This plate closes the cable opening at the back of a robot's base and carries its two panel sockets, one for power and data and one for the camera, which people plug and unplug by hand. From the opening's centre, the base offers a flat face about 100 mm wide and 89 mm high, a 64 x 46 mm window and four M4 threads at 80 x 56 mm; the sockets have M20 x 1.5 and M12 x 1 threads, 10 mm long, with collars of 27 and 16 mm outside and lock nuts 24 and 16 mm across flats inside. It works indoors with occasional splashes, and 200 are needed a year.

A flat plate is enough, so it is laser cut from 3.04 mm 5052 sheet. At 93 x 69 mm it overlaps the window by 14.5 mm at the sides and 11.5 mm above and below, which leaves room for the four M4 screws and a sealed face round the opening.

The sockets sit on the middle line, the M20 at 14 mm to one side and the M12 at 17 mm to the other. That leaves 9.5 mm between their collars, and both lock nuts clear the window's edge.

Both holes are tapped. The sheet gives the M20 thread only two turns, so the lock nuts behind the plate take the pull of the plugs.

The part in CadQuery (millimetres):

```python
"""Connector plate."""

import cadquery as cq

BOX_SCREWS = (80, 56)
CLEAR_M4 = 4.5
PLATE_T = 3.04
CONNECTORS = ((14, 20), (-17, 12))  # x, diameter

plate = (
    cq.Workplane("XY")
    .box(BOX_SCREWS[0] + 13, BOX_SCREWS[1] + 13, PLATE_T, centered=(True, True, False))
    .edges("|Z")
    .fillet(5)
)

# Box screws
plate = (
    plate.faces(">Z")
    .workplane(origin=(0, 0, PLATE_T))
    .rarray(BOX_SCREWS[0], BOX_SCREWS[1], 2, 2)
    .hole(CLEAR_M4)
)

# Connector holes
for x, m in CONNECTORS:
    plate = plate.cut(cq.Workplane("XY").center(x, 0).circle(m / 2).extrude(PLATE_T))

result = plate
```
